Design one half of a racing quadcopter's frame: a piece that carries two motors. We need 200 a year.

From the craft's centre, the motor axes are at (±56.6, 56.6). Each motor stands on top with four M2 screws on a 9 mm circle, at 45 degrees to the arm. Its bell is 18.2 mm across, and a 4 mm clip on its shaft reaches below the mounting face. Three leads in a flat sleeve 4.4 mm wide run inward along the top. A soft TPU guard wraps each arm's end from below, flush with its top; it reaches 15.3 mm past the motor axis along the arm, and 12.2 mm towards the craft's front or rear.

Flat plates clamp the piece above and below, with M2 through-bolts at (±17.5, 17.5) and M2 screws from below at (±7, 11). Keep clear of a 10 mm strap centred on y = 0 and of 3.5 mm screw heads at (0, 18) and (±8.5, 27.5). Thrust is 3.9 N a motor. Crashes are frequent, so it must come off downward.

Everything lies in one plane, so I mill the pair from 3.5 mm 7075-T6 sheet: two arms at 45 degrees, joined by a bar into a U. The bar runs from y = 6.5 to 14.8 at the middle, which leaves 1.5 mm to the strap and 1.5 mm to the screw head behind it.

The arms are 8 mm wide at the root and taper to 5.2 mm, still wider than the lead sleeve. At the outer bolt hole, thrust gives 3.9 × 55.3 = 215 N mm on 5.8 × 3.5²/6 = 11.8 mm³, or 18 MPa; the rest is reserve for crashes.

The inner holes are tapped M2 through the full thickness, so no nut on top stops the pair from dropping out. At each end four round lobes surround the motor screws, and a 4.8 mm hole clears the shaft clip. A tapered spike reaches 11.8 mm past the axis, 2.7 mm beyond the bell, so a knock along the arm meets it before the motor. Straight ahead, at 45 degrees to the arm, the spike reaches only 8.6 mm from the axis and the bell 9.1 mm; there only the soft guard, at 12.2 mm, stands before the motor.

The model, in build123d:

```python
"""Arm pair."""

import math
from build123d import *

M2 = 2.0
M2_CLEAR = 2.2
MOTOR_R = 80.0  # half the motor diagonal
ARM_ANGLE = 45
ARM_T = 3.5
ARM_ROOT_W, ARM_TIP_W, ARM_ROOT_R = 8.0, 5.2, 28.0
ARM_BAR_Y, ARM_CROTCH_R, ARM_ELBOW_R = 6.5, 22.0, 8.0  # the bar that joins two arms to a U
LOBE_U, LOBE_V, LOBE_R, WAIST_R = 3.7, 3.5, 2.7, 3.3  # the motor seat's four lobes, and the hollow between two
NECK_U, NECK_W, SPIKE_U, SPIKE_W, SPIKE_TIP_W = 15.0, 7.4, 11.8, 4.2, 1.2
SEAT_FILLET, SEAT_HOLE = 2.2, 4.8
OUTER_BOLT = (17.5, 17.5)
INNER_BOLT = (7.0, 11.0)
MOTOR_PCD = 9.0  # standard motor base: 4 x M2 on a 9 mm circle


def four(x, y):
    return [(x, y), (-x, y), (-x, -y), (x, -y)]


def inside_corners(face):
    """The sharp hollow corners of a face's outline."""
    ring = [Vector(0.05, 0).rotate(Axis.Z, 22.5 * k + 5) for k in range(16)]
    return [v for v in face.outer_wire().vertices() if sum(face.is_inside(Vector(v) + p) for p in ring) > 8]


def seat_outline(grow=0.0):
    """The arm's end round the motor axis, x outward along the arm."""
    rise = math.sqrt((LOBE_R + WAIST_R) ** 2 - LOBE_U ** 2)
    with BuildSketch() as seat:
        Rectangle(2 * LOBE_U, 2 * (LOBE_V + rise * (LOBE_R + grow) / (LOBE_R + WAIST_R)))
        with Locations((0, LOBE_V + rise), (0, -LOBE_V - rise)):
            Circle(WAIST_R - grow, mode=Mode.SUBTRACT)
        with Locations(*four(LOBE_U, LOBE_V)):
            Circle(LOBE_R + grow)
        tip, neck, spike, point = (w / 2 + grow for w in (ARM_TIP_W, NECK_W, SPIKE_W, SPIKE_TIP_W))
        Polygon((-NECK_U, tip), (-NECK_U, -tip), (0, -neck), (0, neck), align=None)
        Polygon((LOBE_U, spike), (LOBE_U, -spike), (SPIKE_U + grow, -point), (SPIKE_U + grow, point), align=None)
        fillet(inside_corners(seat.face()), SEAT_FILLET - grow)
        fillet(seat.vertices().group_by(Axis.X)[-1], 0.5 + grow)
    return seat.sketch


def motor_bolts():
    return PolarLocations(MOTOR_PCD / 2, 4, 45).locations


seat, bolts = seat_outline(), motor_bolts()
arms = [Rot(0, 0, angle) for angle in (ARM_ANGLE, 180 - ARM_ANGLE)]
root, tip, neck = ARM_ROOT_W / 2, ARM_TIP_W / 2, MOTOR_R - NECK_U
with BuildPart() as pair:
    with BuildSketch() as plan:
        with Locations(*arms):
            Polygon((0, root), (0, -root), (ARM_ROOT_R, -root), (neck, -tip), (neck, tip), (ARM_ROOT_R, root), align=None)
        fillet(plan.vertices().filter_by_position(Axis.X, -0.1, 0.1).sort_by(Axis.Y)[-1], ARM_CROTCH_R)
        split(bisect_by=Plane.XZ.offset(-ARM_BAR_Y), keep=Keep.BOTTOM)
        fillet(plan.vertices().group_by(Axis.Y)[0], ARM_ELBOW_R)
        with Locations(*[arm * Pos(MOTOR_R, 0) for arm in arms]):
            add(seat)
            Circle(SEAT_HOLE / 2, mode=Mode.SUBTRACT)
            with Locations(*bolts):
                Circle(M2_CLEAR / 2, mode=Mode.SUBTRACT)
        with Locations(*four(*OUTER_BOLT)[:2]):
            Circle(M2_CLEAR / 2, mode=Mode.SUBTRACT)
        with Locations(*four(*INNER_BOLT)[:2]):
            Circle(M2 / 2, mode=Mode.SUBTRACT)
    extrude(amount=ARM_T)

result = pair.part
```
